In a toy truck's gearbox an upright pinion has to drive a level axle at 2.2 to 1. Please design the gear on the axle.

The acetal pinion has 10 teeth, module 0.3, 20 degrees, a tip diameter of 3.72 mm and a root diameter of 2.43 mm. Its axis crosses the axle's at right angles. Its teeth span 2.9 to 4.9 mm above the axle, and it can float 0.1 mm up or down.

Measured along the axle from the pinion's axis, a fixed plastic face at 1.1 mm takes inward thrust. The axle, 1.5 mm steel with a knurl, has a collar 2.8 mm across whose face is at 4.94 mm; the gear is fitted up to it. The collar is 0.5 mm thick and takes outward thrust on the hull's side wall, 0.15 mm beyond it. The hull's floor is 5.4 mm below the axle and its rear wall 4.08 mm behind it.

Stall torque is 3.1 mN m, speed 170 rpm, no lubrication promised. Yearly need: 400,000.

The ratio asks for 22 teeth. I choose a face gear and not a bevel pair, because the plain pinion may then float up and down without upsetting the mesh.

The teeth reach from a radius of 3.25 to 3.9 mm, within the pinion's span. Their tips lie 1.32 mm from the pinion's axis and their roots 2.05 mm, which leaves 0.1 mm over the pinion's root and 0.19 mm over its tips. The hub's inner end stands 0.04 mm from the fixed face, so the hub takes inward thrust before the teeth bottom. The mesh itself pushes the gear outward; the collar stops it after 0.15 mm, with 0.39 of the teeth's 0.54 mm still engaged. The rim, 3.95 mm in radius, clears the hull's rear wall by 0.13 mm. At stall a tooth carries 3.1 / 3.6 = 0.86 N.

Acetal moulds these small teeth cleanly. Dry against its like it wears faster than against another plastic, but at under 1 N a tooth and 170 rpm the pair is usual in toys. The 1.48 mm bore is pressed on the knurl up to the collar, with a lead-in at that end. A rib beside the hub reaches out to a radius of 2.2 mm. The gate sits on its end, so the stub, at most 0.5 mm high, runs free beside the collar and can't hold the gear off it.

CAD program (CadQuery, mm):

```python
"""Crown gear. z runs outward from the last pinion's axis."""

import cadquery as cq
from math import acos, cos, pi, radians, tan

DRAFT = 0.7
PRESS = 0.013  # interference of the bore, as a share of the diameter; the steel axle is knurled on top of it
LEAD = 0.2  # lead-in of small holes and pegs
AXLE_Z = 8
TUB_Y = 12.2
TUB_WALL = 1.1
TUB_TOP = 16.7
MODULE, PRESSURE_ANGLE, SHIFT, BACKLASH = 0.3, radians(20), 0.3, 0.06
PINION_TEETH = 10
CROWN_TEETH = 22
GEAR_T = 0.9
ROW_Y = 5.4
CROWN_RIB_R, CROWN_RIB_W = 2.2, 0.9  # a rib on the crown gear's hub is gated at its end, outside the shaft's collar
CROWN_RADII, CROWN_TIP, CROWN_ROOT, CROWN_HUB_D = (3.25, 3.6, 3.9), 1.32, 2.05, 3.4
CROWN_BACKLASH, CROWN_PLAY, COLLAR_PLAY = 0.08, 0.04, 0.15  # the hub meets the fixed face, or the axle's collar the hull's side wall, before the teeth bind or part
SHAFT_D = 1.5
COLLAR_D, COLLAR_T = 2.8, 0.5
CROWN_HUB_END = TUB_Y - TUB_WALL - (TUB_TOP - AXLE_Z) * tan(radians(DRAFT)) - COLLAR_PLAY - COLLAR_T
SHELF_Y = 6.5


def tight(d):
    return round(d * (1 - PRESS), 2)


def tooth_angle(count, shift, radius):
    """Half the angle that an involute tooth fills at that radius."""
    pitch = MODULE * count / 2
    pressure = acos(min(pitch * cos(PRESSURE_ANGLE) / radius, 1))
    involute = lambda a: tan(a) - a
    return (pi / 2 + 2 * shift * tan(PRESSURE_ANGLE)) / count - BACKLASH / 4 / pitch + involute(PRESSURE_ANGLE) - involute(pressure)


def crown_tooth(radius):
    """The section of a face tooth at that radius: a rack that rolls on the last pinion."""
    rolling = radius * PINION_TEETH / CROWN_TEETH
    slope = tan(acos(MODULE * PINION_TEETH / 2 * cos(PRESSURE_ANGLE) / rolling))
    gap = lambda z: max(rolling * tooth_angle(PINION_TEETH, SHIFT, rolling) + (rolling - z) * slope + CROWN_BACKLASH / 2, 0.06)
    half = lambda z: pi * radius / CROWN_TEETH - gap(z)
    corners = [(-half(CROWN_ROOT), CROWN_ROOT), (-half(CROWN_TIP), CROWN_TIP), (half(CROWN_TIP), CROWN_TIP), (half(CROWN_ROOT), CROWN_ROOT)]
    return cq.Wire.makePolygon([cq.Vector(radius, y, z) for y, z in corners], close=True)


hub_start = SHELF_Y - ROW_Y + CROWN_PLAY
hub_end = CROWN_HUB_END - ROW_Y

disc = cq.Workplane("XY", origin=(0, 0, CROWN_ROOT)).circle(CROWN_RADII[-1] + 0.05).extrude(GEAR_T)
hub = (
    cq.Workplane("XY", origin=(0, 0, hub_start))
    .circle(CROWN_HUB_D / 2)
    .extrude(hub_end - hub_start)
    .faces(">Z")
    .chamfer(LEAD)
)
rib = cq.Workplane("XY", origin=(COLLAR_D / 2, 0, CROWN_ROOT)).box(
    CROWN_RIB_R - COLLAR_D / 2, CROWN_RIB_W, hub_end - CROWN_ROOT, centered=(False, True, False)
)
tooth = cq.Solid.makeLoft([crown_tooth(r) for r in CROWN_RADII], True)
teeth = cq.Workplane("XY").polarArray(0, 0, 360, CROWN_TEETH).eachpoint(lambda loc: tooth.moved(loc))

crown = disc.union(hub).union(rib).union(teeth)
crown = crown.faces(">Z").workplane(origin=(0, 0, 0)).hole(tight(SHAFT_D))
crown = crown.faces(">Z").edges("%CIRCLE").edges(cq.selectors.RadiusNthSelector(0)).chamfer(LEAD)

result = crown
```
